When a shaft turns half a turn, this part must drop an anchor by the anchor's own weight. Origin at its pivot, an 8 mm pin; x toward the shaft, z up.

It swings in a fork's slot, 10.8 mm wide, whose roof is at z 12. The anchor's link, 8 mm wire and 26 mm wide inside, hangs on it at x 14, kept there by the fork. The vertical shaft stands at x 56. It carries a catch disc, 26 mm across, with its top at z -10. Above the disc the shaft is 12 mm thick for 12 mm, then 20. Armed, the full disc faces you and holds your end up. Fired, that side is cut back to 6.1 mm from the shaft's axis.

The worst pull is 2,450 N. The link must slide off fully, even after a month in the sea. Six a year.

The longer the tail, the less the catch carries. It bears on the disc about 46 mm from the pin, so the link's 2,450 N at 14 mm leaves 750 N there.

The tail ends at x 48.5. It laps the disc's edge, at 43, by 5.5 mm, and clears the cut-back side, at 49.9, by 1.4 mm. It is 10 mm deep, which leaves 2 mm under the thick part of the shaft.

The edge under the link is straight and level with the pin's centre. The pull therefore keeps turning the hook open until that edge hangs vertical. The lower corner of the heel then meets the slot's roof at 102°, past vertical, so the link slides off.

Under the link the section is 14 deep and 10 thick: 750 x 31.7 mm over 327 mm³ is 73 MPa. 316 stainless yields at about 205 and stands the sea uncoated.

The shape is flat, so I laser-cut it from 10 mm plate, 0.4 mm clear each side in the slot, and ream the pin hole to 8.1.

CAD program (build123d, mm):

```python
"""Hook, drawn lying flat about its pin: y here is the brief's z (up), and the plate's thickness runs along z."""

from typing import NamedTuple
from build123d import *

PORT = 11.11
HOOK_T = 10
HOOK_PIN = 8
HOOK_TAIL = 48.5
HOOK_DEEP = 14
HOOK_TIP = 10
HOOK_BOSS = 9
HOOK_HEEL = 9.5
HOOK_OUTLINE = [(-HOOK_HEEL, HOOK_BOSS, 8), (-HOOK_HEEL, -HOOK_DEEP, 1), (18, -HOOK_DEEP, 20), (36, -HOOK_TIP, 10), (HOOK_TAIL, -HOOK_TIP, 1),
                (HOOK_TAIL, 0, 2), (HOOK_BOSS, 0, 1.5), (HOOK_BOSS, HOOK_BOSS, 7)]  # x, y and radius, about its pin
TAP_DRILL = {2: 1.6, 3: 2.5, 4: 3.3, 5: 4.2, 6: 5, 8: 6.8, PORT: 9.9}
Z = Vector(0, 0, 1)
UP = (Align.CENTER, Align.CENTER, Align.MIN)


def frame(origin, z=Z, x=None):
    return Plane(origin, x_dir=x, z_dir=z).location


class Bore(NamedTuple):
    """A drilled hole, from its mouth along a direction; d is the thread's size if it is tapped."""

    at: Vector
    along: Vector
    d: float
    depth: float
    thread: float = 0
    sink: float = 0
    reamed: bool = False

    @property
    def drill(self):
        return TAP_DRILL[self.d] if self.thread else self.d

    @property
    def seat(self):
        """The place of what goes into it."""
        return frame(self.at, -self.along)


def plain(at, along, d, depth, **more):
    return Bore(Vector(at), along, d, depth, **more)


def drill(holes):
    for hole in holes:
        with Locations(frame(hole.at, hole.along)):
            Cylinder(hole.drill / 2, hole.depth, align=UP, mode=Mode.SUBTRACT)
            if hole.thread:
                Cylinder(hole.d / 2, hole.thread, align=UP, mode=Mode.SUBTRACT)
            if hole.sink:
                Cone(hole.sink / 2, 1, hole.sink / 2 - 1, align=UP, mode=Mode.SUBTRACT)


def rounded(points):
    """A flat face from (x, y, corner radius) points."""
    face = Face(Wire.make_polygon([(x, y, 0) for x, y, _ in points]))
    for x, y, radius in points:
        if radius:
            face = face.fillet_2d(radius, [face.vertices().sort_by_distance((x, y, 0))[0]])
    return face


HOOK_HOLE = plain((0, 0, HOOK_T / 2), -Z, HOOK_PIN + 0.1, HOOK_T, reamed=True)

with BuildPart() as part:
    extrude(rounded(HOOK_OUTLINE), amount=HOOK_T / 2, both=True)
    drill([HOOK_HOLE])

result = part.part
```
